One wire of a building cable meets the circuit board here, without stripping or solder. The board's rear face is the datum: below it lies a plated hole of 1.1 mm in 1.6 mm board, and above it an insulating block with a groove 3 mm wide and 0.55 mm thick, which narrows to 2.5 mm from 9.4 mm up. The wire is driven down from above until it stops at 9.4 mm; its solid copper measures 0.40 to 0.57 mm. The tool's blow reaches 130 N, and the contact must neither sink into the board nor lift out of the block. It carries 1.5 A continuously, with neighbours at 3.81 mm. The yearly quantity is 3.84 million.

A flat fork does the whole job in one stamping, from 0.4 mm phosphor bronze of spring temper, tinned. Nearly four million a year suit a progressive die.

The slot is 0.32 mm wide, so even the thinnest copper is squeezed by 0.08 mm. It is also 0.8 of the thickness, about as narrow as a punch will last. A V, 1.3 mm wide at the top, cuts the insulation on the way down. The slot's rounded root lies at 8.2 mm, 1.2 mm below the resting wire, which keeps the arms short and stiff. They narrow toward the tip, so they have room to spread in the block.

Shoulders 3 mm wide rest on the board and take the blow. Barbs 0.19 mm proud on each side hold the fork in the block. The tail is 1.2 mm wide with an eye in it, so it springs in the 1.1 mm hole. Beside the eye it carries 1.5 / 0.32 = 4.7 A/mm².

CAD program (CadQuery, mm):

```python
"""IDC contact. A fork: the V cuts the insulation, the arms pinch the copper, the barbs bite into the block, the eye springs in the board."""

import cadquery as cq

BOARD_T = 1.6
TAIL = BOARD_T + 1.2  # through the board and 1.2 beyond
WIRE_FLOOR = 9.4
FORK_W, FORK_NECK_W, FORK_TIP_W, FORK_T, FORK_H = 3, 2.5, 1.9, 0.4, 11.8
FORK_SLOT, FORK_ROOT, FORK_V_W, FORK_V_H = 0.32, 8.4, 1.3, 1.3
FORK_BARB, FORK_BARB_Z, FORK_BARB_L, FORK_RAMP = 0.19, 1.7, 0.8, 0.9
PRESS_W, PRESS_L, EYE_W, EYE_L, EYE_Z = 1.2, 1.4, 0.4, 2.2, -0.7  # press-fit tail (IEC 60352-5), which needs no solder
FORK_FLANK = [(EYE_W / 2, -TAIL), (PRESS_W / 2, -PRESS_L), (PRESS_W / 2, 0), (FORK_W / 2, 0),
              (FORK_W / 2, FORK_BARB_Z), (FORK_W / 2 + FORK_BARB, FORK_BARB_Z), (FORK_W / 2 + FORK_BARB, FORK_BARB_Z + FORK_BARB_L),
              (FORK_W / 2, FORK_BARB_Z + FORK_BARB_L + FORK_RAMP), (FORK_W / 2, FORK_ROOT), (FORK_NECK_W / 2, WIRE_FLOOR), (FORK_TIP_W / 2, FORK_H)]

right = [*FORK_FLANK, (FORK_V_W / 2, FORK_H), (FORK_SLOT / 2, FORK_H - FORK_V_H), (FORK_SLOT / 2, FORK_ROOT)]
left = [(-x, z) for x, z in reversed(right)]

fork = (
    cq.Workplane("XZ")
    .polyline(right)
    .threePointArc((0, FORK_ROOT - FORK_SLOT / 2), left[0])
    .polyline(left[1:], includeCurrent=True)
    .close()
    .moveTo(0, EYE_Z)
    .slot2D(EYE_L, EYE_W, 90)
    .extrude(FORK_T / 2, both=True)
)

result = fork
```
